To keep dust out of a pen's guide cap, a lid must cover its front face at x 1.35, where the cap is 9.6 mm wide in y and 14.2 high in z, growing to 16 high behind x 4. It turns on two pins of 1.4 mm at x 0, y -4.8, which stick out from z ±7.1 to ±7.9 beside a knuckle of 0.9 mm radius, and catches in a groove 0.85 deep on the +y side at x 7.5 to 9.3; opened by a finger, it must fold back 270 degrees onto the cap's side and stay there. The knuckle runs back to the cap's face as a web from y -4.8 to -3.9. At each end, from z ±6.5 to ±7.1, it carries a quarter collar of 1.5 mm radius about the pins' axis, on the side where x is above 0 and y below -4.8; the lid's ridges ride on these collars, and its plate must clear them when folded back. It must leave the mould in its final shape and go on without tools, and 50,000 are made each year.

A film hinge would have to be moulded open, so the lid clips onto the cap's pins instead. PP takes the bending.

A plate 1.3 mm thick covers the mouth. At each end a lip 0.85 mm thick lies over the cap's step against dust, and ends in an ear with a 1.5 mm hole. Slits 0.7 mm wide free the lips from the plate over part of their length, so that they can spread over the pins, and ramps on their inner edges start that movement.

On the +y side an arm runs back along the cap. Its barb drops 0.8 mm into the groove, steep at the front so that it holds and sloped behind. The arm's end curls outwards into a finger tab, which lifts the barb clear.

Each ear also has a small ridge, 0.3 mm high. With the lid folded back, the ridges drop behind the cap's knuckle and hold it open.

The model, in FreeCAD:

```python
"""Lid."""

from math import cos, degrees, radians, sin, tan
import FreeCAD as App
import Part
from FreeCAD import Vector

FINE = 0.6
PLAY = 0.2
RUN = 0.15
FIT = 0.1
SNUG = 0.05
LID_T, CAP_Y, CAP_Z = 1.3, 4.8, 8
HINGE, HINGE_D, KNUCKLE_R, EAR_R = (0, -CAP_Y), 1.4, 0.9, 1.5  # a film hinge can't be moulded shut, so pins take its place
STEP_X, STEP_Z, LID_EDGE = 4, 7.1, KNUCKLE_R + RUN - CAP_Y
LIP_Z, LIP_ROOT, LIP_SLIT, RIDGE_H, PIN_RAMP = STEP_Z + SNUG, 0.5, 0.7, 0.3, 0.55  # slits free the lips, which spring over the pins
CATCH_X = 7.5
CATCH_L = 1.8
CATCH_H = 0.8
TAB_X, TAB_R, TAB_ARC = 12, 7, 45
UP = Vector(0, 0, 1)


def polar(r, angle):
    return Vector(r * cos(radians(angle)), r * sin(radians(angle)), 0)


def span(x0, x1, y0, y1, z0, z1):
    """A box given by its limits."""
    corner = Vector(min(x0, x1), min(y0, y1), min(z0, z1))
    return Part.makeBox(abs(x1 - x0), abs(y1 - y0), abs(z1 - z0), corner)


def polygon_face(points):
    return Part.Face(Part.makePolygon(points + points[:1]))


def drafted(outline, rounds, height):
    """A solid that narrows upwards from a counterclockwise outline at z = 0.

    rounds maps corners to their radii at z = 0. An inner corner of radius 0
    opens into a cone; corners that aren't listed stay sharp.
    """
    inset = height * tan(radians(FINE))
    points = [Vector(x, y, 0) for x, y in outline]
    normals = [
        Vector(a.y - b.y, b.x - a.x, 0).normalize()  # inwards
        for a, b in zip(points, points[1:] + points[:1])
    ]
    corners, faces = [], []

    for i, point in enumerate(points):
        n0, n1 = normals[i - 1], normals[i]
        mitre = (n0 + n1) * (1 / (1 + n0.dot(n1)))
        radius = rounds.get(outline[i])
        if radius is None:
            side = (point, point + mitre * inset + UP * height)
            corners.append((side, side, [], []))
            continue

        centre = point + mitre * radius
        first, last = [(centre - n * radius, centre - n * (radius - inset) + UP * height) for n in (n0, n1)]
        line = Part.LineSegment(*first).toShape()
        faces.append(line.revolve(centre, n0.cross(n1), degrees(n0.getAngle(n1))))

        middle = (n0 + n1).normalize()
        foot_arc = []
        if radius > 0:
            foot_arc = [Part.Arc(first[0], centre - middle * radius, last[0]).toShape()]
        head_mid = centre - middle * (radius - inset) + UP * height
        head_arc = [Part.Arc(first[1], head_mid, last[1]).toShape()]
        corners.append((first, last, foot_arc, head_arc))

    foot, head = [], []
    for start, end in zip(corners, corners[1:] + corners[:1]):
        _, (a, a_top), foot_arc, head_arc = start
        b, b_top = end[0]
        faces.append(polygon_face([a, b, b_top, a_top]))
        foot += foot_arc + [Part.LineSegment(a, b).toShape()]
        head += head_arc + [Part.LineSegment(a_top, b_top).toShape()]

    faces += [Part.Face(Part.Wire(foot)), Part.Face(Part.Wire(head))]
    return Part.Solid(Part.Shell(faces))


inner, outer, crest, lip_end = CAP_Y + SNUG, CAP_Y + SNUG + LID_T, CAP_Y - CATCH_H, STEP_X - PLAY
barb = [(CATCH_X, inner), (CATCH_X, crest), (CATCH_X + 0.4, crest), (CATCH_X + CATCH_L, inner)]
corner = 0.8
tall, arm_end = CAP_Z + 1, TAB_X + 1  # trimmed to size below

# the plate and the arm with its catch, in one outline
outline = [
    (0, LID_EDGE),
    (LID_T, LID_EDGE),
    (LID_T, inner),
    *barb,
    (arm_end, inner),
    (arm_end, outer),
    (0, outer),
]

# upper half: the draft rounds its inner corners
upper = drafted(outline, {(0, outer): corner, (LID_T, inner): 0, barb[0]: 0, barb[-1]: 0}, tall)

# lower half: its inner corners stay sharp
lower = drafted(outline, {(0, outer): corner}, tall).mirror(Vector(0, 0, 0), UP)

limits = span(-1, TAB_X, LID_EDGE - 1, outer + 1, -CAP_Z, CAP_Z)
lid = upper.fuse(lower).common(limits)

# finger tab, a strip along an arc
tab_y = inner + LID_T / 2 + TAB_R
r_in, r_out = TAB_R - LID_T / 2, TAB_R + LID_T / 2
draft = CAP_Z * tan(radians(FINE))
tab_centre = Vector(TAB_X, tab_y, 0)
tab = polygon_face([
    tab_centre + Vector(0, y, z)
    for y, z in (
        (-r_out, 0),
        (-r_out + draft, CAP_Z),
        (-r_in - draft, CAP_Z),
        (-r_in, 0),
        (-r_in - draft, -CAP_Z),
        (-r_out + draft, -CAP_Z),
    )
]).revolve(tab_centre, UP, TAB_ARC + 5)

# its drafted end
end_draft = tall * tan(radians(FINE))
tab_limits = polygon_face([
    tab_centre + polar(1, TAB_ARC) * x + UP * z
    for x, z in ((0, 0), (-end_draft, tall), (-2 * TAB_R, tall), (-2 * TAB_R, -tall), (-end_draft, -tall))
]).extrude(polar(2 * TAB_R, TAB_ARC - 90))
lid = lid.fuse(tab.common(tab_limits)).removeSplitter()

for s in (-1, 1):
    slit = span(-1, STEP_X, -CAP_Y, LIP_ROOT, s * LIP_Z, s * (LIP_Z - LIP_SLIT))

    # dust lip, which carries an ear of the hinge
    lip_t = CAP_Z - LIP_Z
    hinge = Vector(*HINGE, min(s * LIP_Z, s * CAP_Z))
    ear = Part.makeCylinder(EAR_R, lip_t, hinge)
    bore = Part.makeCylinder(HINGE_D / 2 + SNUG, lip_t, hinge)
    lip = span(FIT, lip_end, -CAP_Y, crest - PLAY, s * LIP_Z, s * CAP_Z).fuse(ear).cut(bore)

    # its ramp for the pin
    ramp = polygon_face([
        Vector(lip_end - 2 * PIN_RAMP, -CAP_Y, s * LIP_Z),
        Vector(lip_end, -CAP_Y, s * LIP_Z),
        Vector(lip_end, -CAP_Y, s * (LIP_Z + PIN_RAMP)),
    ]).extrude(Vector(0, HINGE_D, 0))

    # ridge that drops behind the knuckle and holds the lid open
    ridge = polygon_face([
        Vector(-KNUCKLE_R - SNUG, HINGE[1] + y, s * (LIP_Z - h))
        for y, h in ((-0.45, 0), (-FIT, RIDGE_H), (FIT, RIDGE_H), (0.45, 0))
    ]).extrude(Vector(-0.45, 0, 0))

    lid = lid.cut(slit).fuse(lip).cut(ramp).fuse(ridge)

result = lid.removeSplitter()
Part.show(result)
```
